Two lengthwise members, one each side of the centreline, stiffen a drone's hollow body and hold its battery tray. Design one. Origin: aircraft centre, x forward, z up.

- Room: x = -342 to 640. The frames' slots are 3.2 mm wide. The lower skin is at z = -25.3. The upper skin is at about 33 at the rear end, 45 at x = 0 and 37 at x = 412. Ahead of x = 415 a deck rests on it at z = 14.
- Crossing frames, 3 mm thick, are centred at x = ±22, 413.5 and -327.5. The first two are slotted from above down to z = 6, the third likewise to -6, the last from below up to 6.
- A 22 mm tube crosses at x = 0, z = 14.
- Two 5 mm tray pins sit at x = 147.5 and 317.5, z = -17. Each carries 100 N at touchdown, 1.6 mm off the member's inner face. A 3 mm plywood doubler, 24 x 16 mm, is glued round each pin on the outer face.
- Cables must pass sideways.
- 80 a year, as light as possible.

A flat member with many slots and holes, 80 a year, is a laser job. Birch plywood is light and bonds well to frames and skins.

The slots mirror the frames'. At the main and front frames they open downward, so this part drops over them and its upper edge runs on uncut. At the tail frame the slot opens upward. All are 3.2 mm wide for 3 mm sheet.

Ten windows with 8 mm corners save weight and pass the cables. They start at z = -13, which leaves a 12 mm rail along the belly. Solid posts, 15 mm wide, stand between windows directly over both tray pins. A pin's 100 N on 5 x 3 mm is only 7 MPa on average, but it pulls 3.1 mm from the sheet's middle and tilts the pin: the pressure would peak at 7 + 6 x 310 / (5 x 3²), about 48 MPa, too near what birch plywood bears. So the doubler is needed: over 6 mm, with a lever of 4.6 mm, the peak is about 19 MPa. From there the load goes straight up the post. No window comes near the cross tube, where the two main frames also meet the part. The nose end is cut down to z = 14 as the deck's seat.

CAD program (CadQuery, mm):

```python
"""Keel, drawn flat: X is forward, Y is the aircraft's z, and Z is the thickness. It rides on the main frames and the front frame: their lower edges and its upper one, which carry the pull, run through."""

import math
import cadquery as cq

PLY, SLOT = 3, 3.2  # plywood, and a slot that takes it
GLUE = 0.15
BELLY = -26
SKIN = 0.7
TAIL_DECK = 200  # half width of the raised deck over the cruise fans
CROWN = [  # x, height at the sides, rise of the spine, width of the spine, rise of the tail deck
    (-600, 22, 0, 70, 8), (-525, 23, 0, 70, 15), (-450, 25, 0, 70, 16), (-375, 28, 4, 70, 2), (-300, 31, 8, 70, 0),
    (-225, 33, 11, 70, 0), (-150, 35, 15, 72, 0), (-75, 36, 16, 78, 0), (0, 36, 16, 82, 0), (75, 36, 16, 78, 0),
    (150, 36, 16, 72, 0), (225, 35, 16, 72, 0), (300, 33, 16, 78, 0), (375, 30, 15, 88, 0), (450, 27, 12, 90, 0),
    (525, 25, 9, 85, 0), (600, 24, 5, 80, 0), (675, 23, 1, 80, 0), (750, 22, 0, 80, 0)]
KEEL_Y, KEEL_ENDS = 52, (-338, 610)
MAIN_X = 20.5
END_X = 412
TAIL_X = -326
HALVING, NOSE_HALVING = 6, -6  # keels and frames are slotted into each other at this height; lower at the front frame
NOSE_DECK_Z = 14
SLEEVE_D = 22
TRAY_PINS = (147.5, 317.5)
TRAY_PIN_Z = -17
TRAY_PIN_D = 5
WING_Z = 14


def window(x0, x1, y0, y1, radius=0):
    """A rectangle between these lines, as thick as the plywood."""
    block = cq.Workplane("XY").box(x1 - x0, y1 - y0, PLY, centered=False).translate((x0, y0, 0))
    return block.edges("|Z").fillet(radius) if radius else block


def crown(sunk):
    """All that lies under the body's upper surface."""
    sections = []
    for x, base, spine, width, deck in CROWN:
        top = [cq.Vector(x, y, base + spine * math.exp(-(y / width) ** 2) + deck / (1 + (y / TAIL_DECK) ** 16) - sunk) for y in range(-480, 481, 24)]
        curve = cq.Edge.makeSpline(top, parameters=[float(i) for i in range(len(top))])
        sides = cq.Wire.makePolygon([top[-1], cq.Vector(x, 480, -40), cq.Vector(x, -480, -40), top[0]])
        sections.append(cq.Wire.assembleEdges([curve, *sides.Edges()]))
    return cq.Workplane(obj=cq.Solid.makeLoft(sections))


def station(y, start, end):
    """The room between the shells at this y, laid flat."""
    floor = BELLY + SKIN
    room = cq.Workplane("XY").box(end - start, 10, 60 - floor, centered=False).translate((start, y, floor))
    return (
        room.intersect(crown(SKIN + GLUE))
        .faces("<Y")
        .val()
        .rotate(cq.Vector(0, 0, 0), cq.Vector(1, 0, 0), -90)
        .translate(cq.Vector(0, 0, y))
    )


part = cq.Workplane(obj=cq.Solid.extrudeLinear(station(KEEL_Y + PLY, *KEEL_ENDS), cq.Vector(0, 0, PLY)))
part = part.cut(window(END_X + PLY - 0.1, KEEL_ENDS[1] + 1, NOSE_DECK_Z, 60))

# slots for the frames
x = TAIL_X - PLY / 2
part = part.cut(window(x - SLOT / 2, x + SLOT / 2, HALVING, HALVING + 60))
for x, y in ((-MAIN_X - PLY / 2, HALVING), (MAIN_X + PLY / 2, HALVING), (END_X + PLY / 2, NOSE_HALVING)):
    part = part.cut(window(x - SLOT / 2, x + SLOT / 2, y - 60, y))

# wing sleeve and tray pins
part = part.cut(cq.Workplane("XY").center(0, WING_Z).circle(SLEEVE_D / 2 + 0.1).extrude(PLY))
part = part.cut(
    cq.Workplane("XY")
    .pushPoints([(x, TRAY_PIN_Z) for x in TRAY_PINS])
    .circle(TRAY_PIN_D / 2 + 0.1)
    .extrude(PLY)
)

for x0, x1, top in ((-310, -245, 24), (-230, -150, 27), (-135, -50, 33), (42, 75, 30), (88, 140, 30), (155, 225, 30), (240, 310, 29), (325, 395, 26), (435, 510, 4), (525, 595, 4)):
    part = part.cut(window(x0, x1, -13, top, 8))

result = part
```
